- Needed: 500,000 a year, one per toy.
- It holds a 7 g toy plane above its stand. The child leans the plane back by up to 45 degrees, and it must stay there.
- Datum: the axis of a 2.9 mm round bar on the stand. "Up" follows the plane's socket, which leans 10 degrees aft of upright.
- The bar crosses a slot 4.3 mm wide. The slot's front end is 6.9 mm ahead of the bar, measured level, and must stop the plane from tipping forward.
- The plane's socket grips a 3 mm round peg, 4.3 mm deep. Its mouth is 29.5 mm up and 10 mm forward.
- Leaned back, the plane's moment about the bar is 1.9 N mm.
- Hand forces: about 40 N into the socket and 60 N onto the bar. No tools.

Friction alone must hold the lean, so the lower end is a C-shaped fork with a 2.7 mm seat on the 2.9 mm bar. A slot reaching 4.7 mm behind the bar's centre makes the jaws long springs. Two heels narrow its entrance to 1 mm and keep the bar out of it under 60 N.

The leg is moulded in ABS, which can spring. It is 4 mm thick, which leaves 0.15 mm on each side in the stand's slot. A hollow from one side leaves 1.1 mm walls and saves plastic.

The front edge meets the slot's end when the plane sits at its 10 degrees. A 2 mm thick tongue runs down ahead of the fork, with a 1 mm gap so that the front jaw can move. On top, a peg of 3 x 4 mm has a 0.5 mm lead-in, and a 0.3 mm fillet at its root against cracking.

The model, in CadQuery:

```python
"""Strut."""

import math
import cadquery as cq

WALL = 1.1
BAR_D = 2.9
HULL_FORK = (BAR_D, 4.7, 3.2, 2.55)  # the bar's diameter, the slot's depth from its centre, and the half height at the jaws' roots and tips
FORK_GRIP = 0.2  # across the bar: twice the mouldings' scatter
FORK_BARB, FORK_SLOT_IN = 0.08, 0.15  # the barbs and the slot's flanks stand in from the seat
FORK_NECK, FORK_HEEL_L, FORK_HEEL_R = 1, 0.8, 0.6  # a heel on each jaw closes the seat to this neck, and keeps the bar out of the slot
FORK_REACH, FORK_FLARE, FORK_TIP_R = 2.4, 0.15, 0.5
FORK_BACK, FORK_RELIEF = 0.5, 1  # the back's centre from the slot's end; the gap that leaves a jaw free
FORK_PLANE = cq.Plane(origin=(0, 0, 0), xDir=(0, 0, -1), normal=(1, 0, 0))  # turns a fork's mouth down
STRUT_T, STRUT_EDGE_R = 4, 1.5
STRUT_OUTLINE = [(2.5, 4.3), (-7.76, 4.3), (-12.8, 28), (-12.2, 29.5), (-7.9, 29.5), (-7.1, 28)]
STRUT_PEG_Y, STRUT_TOP, PEG_D, STRUT_PEG_L, PEG_ROOT_R = -10, 29.5, 3, 4, 0.3
TONGUE_L, TONGUE_T = 6, 2


def pin(x, y, d, root, tip, lead=0.3):
    """An upright push-fit pin with a lead-in."""
    return (
        cq.Workplane("XY", origin=(x, y, root))
        .circle(d / 2)
        .extrude(tip - root)
        .faces(">Z")
        .edges()
        .chamfer(lead)
    )


def fork_gap(fork):
    """What a fork leaves open, its mouth toward +x: the slot, the neck between the heels, a seat that grips the bar, two barbs and a lead-in."""
    bar, depth, _, _ = fork
    r = (bar - FORK_GRIP) / 2
    throat, slot = r - FORK_BARB, r - FORK_SLOT_IN
    back, heel = slot - depth, -r - FORK_HEEL_L
    barb = math.sqrt(r * r - throat * throat)
    side = [(0, throat), (barb + 0.3, throat), (FORK_REACH, r + FORK_FLARE), (2 * FORK_REACH, r + FORK_FLARE)]
    mouth = [(x, -y) for x, y in side] + side[::-1]
    flanks = (
        cq.Workplane("XY")
        .moveTo(back, -slot)
        .lineTo(heel, -slot)
        .lineTo(heel, slot)
        .lineTo(back, slot)
        .tangentArcPoint((back, -slot), relative=False)
        .close()
    )
    return (
        cq.Sketch()
        .face(flanks.val())
        .vertices(">X")
        .fillet(FORK_HEEL_R)
        .reset()
        .push([(back / 2, 0)])
        .rect(-back, FORK_NECK)
        .reset()
        .circle(r)
        .polygon(mouth + mouth[:1])
        .clean()
    )


def fork_blank(fork):
    """A fork's outside, its mouth toward +x."""
    _, depth, root, tip = fork
    back = FORK_BACK - depth
    jaws = (
        cq.Workplane("XY")
        .moveTo(back, -root)
        .lineTo(FORK_REACH, -tip)
        .lineTo(FORK_REACH, tip)
        .lineTo(back, root)
        .tangentArcPoint((back, -root), relative=False)
        .close()
    )
    return cq.Sketch().face(jaws.val()).vertices(">X").fillet(FORK_TIP_R).reset()


def strut_hollow():
    """The leg is cored out from its far side."""
    inside = cq.Workplane("XY").polyline(STRUT_OUTLINE[::-1]).close().offset2D(-WALL, "intersection")
    core = cq.Sketch().face(inside.val()).face(fork_blank(HULL_FORK), angle=-90, mode="s")
    return (
        cq.Workplane("YZ", origin=(-STRUT_T / 2, 0, 0))
        .placeSketch(core)
        .extrude(STRUT_T - WALL, taper=1)
    )


shoulder = STRUT_OUTLINE[0][1]
fork_root = HULL_FORK[2]

outline = STRUT_OUTLINE[::-1]
leg = cq.Sketch().polygon(outline + outline[:1]).vertices(">>Y[-2]").fillet(3).reset()
strut = (
    cq.Workplane("YZ")
    .placeSketch(leg)
    .extrude(STRUT_T / 2, both=True)
    .faces(">X")
    .edges("not (<Z or >Z)")
    .fillet(STRUT_EDGE_R)
    .cut(strut_hollow())
)

blank = cq.Workplane(FORK_PLANE).placeSketch(fork_blank(HULL_FORK)).extrude(STRUT_T / 2, both=True)
strut = (
    strut.union(blank)
    .edges("|X")
    .edges(cq.selectors.NearestToPointSelector((0, -fork_root, shoulder)))
    .fillet(FORK_RELIEF * 0.8)
)

# it stands off the fork, so that both jaws can spring
inner = fork_root + FORK_RELIEF
tongue = (
    cq.Sketch()
    .polygon([
        (-TONGUE_L, shoulder),
        (-TONGUE_L, -FORK_REACH),
        (-inner, -FORK_REACH),
        (-inner, shoulder),
        (-TONGUE_L, shoulder),
    ])
    .vertices("<X and <Y")
    .fillet(1)
    .reset()
)
strut = strut.union(cq.Workplane("YZ").placeSketch(tongue).extrude(TONGUE_T / 2, both=True))

gap = cq.Workplane(FORK_PLANE).placeSketch(fork_gap(HULL_FORK)).extrude(STRUT_T, both=True)
strut = strut.cut(gap)

result = (
    strut.union(pin(0, STRUT_PEG_Y, PEG_D, STRUT_TOP, STRUT_TOP + STRUT_PEG_L, lead=0.5))
    .edges("%CIRCLE")
    .edges(cq.selectors.NearestToPointSelector((0, STRUT_PEG_Y, STRUT_TOP)))
    .fillet(PEG_ROOT_R)
)
```
